The fin of a 23 kg drone is a row of ribs under two skins. This is the port one; 60 are needed a year.

Heights count from the fin's foot, and distances forward from its upright trailing edge.
- The fin is 604 mm high. Its outside chord is 440 mm at the foot and 260 at the top.
- The ribs are symmetrical: elliptical to 30% of the chord, where they reach 7.5% of it to each side, parabolic to 55%, then straight to the trailing edge.
- At the nose it meets the starboard skin on the midplane.
- The rudder's gap starts 80.8 mm forward.
- A servo cover, 83 × 53 mm with its long side upright, lies flush at height 308.5, 129 mm forward.
- The tailplane on top pitches the fin with 138 N m as the parachute opens. The skins pass this to the foot.
- Weather: sun, spray, −20 °C.

The skin has to be light, smooth and stiff in its own plane. Half of a symmetrical section opens toward the midplane without undercut, so it can be vacuum-formed over a simple tool. I use ASA because it stands sun and spray, and rout the edges afterwards.

The wall is 0.9 mm. At the foot the two skins are 359 mm long from nose to rudder. Together they carry 138 N m at 138,000 × 6 / (2 × 0.9 × 359²) = 3.6 MPa, far below what ASA bears. The ribs keep so thin a sheet in shape, and it weighs about 0.16 kg.

The servo's opening is 84 × 54 mm with 5 mm corners, which leaves 0.5 mm round the cover. At foot, top and nose the edge is trimmed by 0.1 mm, so neighbours close without riding up on each other. The rear edge stops at the rudder's gap.

The model, in build123d:

```python
"""Port fin skin. x runs up the fin, whose foot is at x = 46; y runs aft, with the trailing edge at y = 0; port is -z."""

import math
from typing import NamedTuple
from build123d import *

TRIM = 0.1  # comes off a formed piece's edge where it meets its neighbour
SKIRT = 20  # how far the room inside a skin runs on past its parting
CREST, KNEE, HALF_THICKNESS = 0.3, 0.55, 0.075  # shares of the chord
WEDGE = 2 * HALF_THICKNESS / (2 - CREST - KNEE)  # slope of the straight part
SKIN = 0.9


class Panel(NamedTuple):
    """A tapered surface along x, with its trailing edge on the x axis. Camber shifts thickness from the lower to the upper side."""

    root: float
    tip: float
    root_chord: float
    tip_chord: float
    spar_y: float
    lead_y: float
    spar_z: float = 0
    camber: float = 0

    def chord(self, x):
        return self.root_chord + (self.tip_chord - self.root_chord) * (abs(x) - self.root) / (self.tip - self.root)


WING = Panel(224, 1316, 465, 340, spar_y=-280, lead_y=-185, spar_z=10, camber=0.42)
PANEL_JOINT = 744  # the outer panel's spar is bonded into the inner one's here
FIN = Panel(46, 650, 440, 260, spar_y=-200, lead_y=-172)
TAILPLANE = Panel(0, 571, 250, 210, spar_y=-170, lead_y=-129)
FIN_SPAR = (25, 1)
JOINER_END = WING.root + 250
LOCK_X = JOINER_END - 100  # where joiner and inner spar share the bending evenly
LEAD_D = 10  # cable hole in a rib
KEY_HOLE = 12
TAIL_BOLTS_Y = (-226, -106)
TAIL_BOSS_D = 13
SURFACE_CHORD = 80
HINGE_GAP = 0.8
AILERON_X, ELEVATOR_X, RUDDER_Z = 1031, 285.5, 354.5  # middles
LINK = 56
SERVO_CASE = (35, 30, 12)
SERVO_AXIS = 8
SERVO_Y = -LINK
SERVO_BAY_Y = SERVO_Y - SERVO_AXIS + SERVO_CASE[1] / 2
COVER = (84, 54, 5)


def plate(outline, thickness, both=False):
    with BuildPart() as part:
        with BuildSketch():
            add(outline)
        extrude(amount=thickness, both=both)
    return part.part


def prism(outline):
    return plate(outline, 400, both=True)


def rounded(size, radius, *places):
    with BuildSketch() as outline:
        with Locations(*places):
            RectangleRounded(*size, radius)
    return outline.sketch


def quarter(start, corner, end):
    """Control points of a quarter ellipse from start to end."""
    return [Vector(point) + (Vector(corner) - Vector(point)) * pull for point, pull in ((start, 0), (start, 0.5523), (end, 0.5523), (end, 0))]


def aerofoil_points(panel, x, side, grow, end):
    """Nose, corner, crest, corner, knee and end of one side of the section at x, as y and z; grow counts from the skin's inside."""
    chord, share = panel.chord(x) - SKIN, 1 + side * panel.camber
    nose, top = -chord - grow, side * (HALF_THICKNESS * chord * share + grow)
    knee, tail = [(y, side * (grow - y * WEDGE * share)) for y in (chord * (KNEE - 1), end)]
    return (nose, 0), (nose, top), (chord * (CREST - 1), top), (chord * ((CREST + KNEE) / 2 - 1), top), knee, tail


def aerofoil_side(panel, x, side, grow, end):
    nose, nose_corner, crest, rear_corner, knee, tail = aerofoil_points(panel, x, side, grow, end)
    with BuildLine() as line:
        Bezier(*quarter(nose, nose_corner, crest))
        Bezier(crest, rear_corner, knee)
        Line(knee, tail)
    return line.edges()


def half_aerofoil(panel, x, side, grow, end, skirt=0):
    nose, *_, tail = aerofoil_points(panel, x, side, grow, end)
    with BuildSketch() as section:
        with BuildLine():
            add(aerofoil_side(panel, x, side, grow, end))
            if skirt:
                Polyline(tail, (end + skirt / 2, -side * skirt), (nose[0] - skirt / 5, -side * skirt), nose)
            else:
                Polyline(tail, (end, 0), nose)
        make_face()
    return section.sketch


def spanwise(section, start, stop):
    """The straight loft along x from section(start) to section(stop), with a kink where it crosses the middle."""
    with BuildPart() as solid:
        for x in (start, 0, stop) if start < 0 < stop else (start, stop):
            with BuildSketch(Plane.YZ.offset(x)):
                add(section(x))
        loft(ruled=True)
    return solid.part


def hinge_tilt(panel):
    return math.degrees(math.atan(WEDGE * (1 + panel.camber)) - math.atan(WEDGE * (1 - panel.camber))) / 2


def hinge_line(panel, middle):
    """A control surface's origin in its panel."""
    return Pos(middle, 0, 0) * Rot(-hinge_tilt(panel), 0, 0) * Pos(0, -SURFACE_CHORD, 0)


HINGED_END = -SURFACE_CHORD - HINGE_GAP


def servo_opening(panel, middle, shrink=0.0):
    at = (hinge_line(panel, middle) * Pos(0, SERVO_BAY_Y, -17)).position
    return rounded((COVER[0] - 2 * shrink, COVER[1] - 2 * shrink), COVER[2] - shrink, (at.X, at.Y))


def skin_room(panel, start, stop, side, end, past=5):
    return spanwise(lambda x: half_aerofoil(panel, x, side, 0, end + 5, SKIRT), start - past, stop + past)


def skin(panel, start, stop, side, end, servos=(), holes=()):
    """One side of a panel, with the openings for its servos, and holes (x, y, d)."""
    with BuildPart() as sheet:
        add(spanwise(lambda x: half_aerofoil(panel, x, side, SKIN, end), start + TRIM, stop - TRIM))
        add(skin_room(panel, start, stop, side, end), mode=Mode.SUBTRACT)
        split(bisect_by=Plane((0, 0, side * TRIM), z_dir=(0, 0, side)))
        for middle in servos:
            add(prism(servo_opening(panel, middle)), mode=Mode.SUBTRACT)
        for x, y, d in holes:
            with Locations((x, y)):
                Cylinder(d / 2, 200, mode=Mode.SUBTRACT)
    return sheet.part


SKINS = {  # panel, from, to, side, rear edge, servos, holes
    "inner upper": (WING, WING.root, PANEL_JOINT, 1, 0, (), ()),
    "inner lower": (WING, WING.root, PANEL_JOINT, -1, 0, (), [(LOCK_X, WING.spar_y, KEY_HOLE)]),
    "outer upper": (WING, PANEL_JOINT, WING.tip, 1, HINGED_END, (), ()),
    "outer lower": (WING, PANEL_JOINT, WING.tip, -1, HINGED_END, [AILERON_X], ()),
    "fin starboard": (FIN, FIN.root, FIN.tip, 1, HINGED_END, (), ()),
    "fin port": (FIN, FIN.root, FIN.tip, -1, HINGED_END, [RUDDER_Z], ()),
    "tail upper": (TAILPLANE, -TAILPLANE.tip, TAILPLANE.tip, 1, HINGED_END, (), [(0, y, KEY_HOLE) for y in TAIL_BOLTS_Y]),
    "tail lower": (TAILPLANE, -TAILPLANE.tip, TAILPLANE.tip, -1, HINGED_END, [ELEVATOR_X, -ELEVATOR_X], [(0, TAILPLANE.lead_y, LEAD_D), (0, FIN.spar_y, FIN_SPAR[0] + 1), *((0, y, TAIL_BOSS_D + 2) for y in TAIL_BOLTS_Y)]),
}

result = skin(*SKINS['fin port'])
```
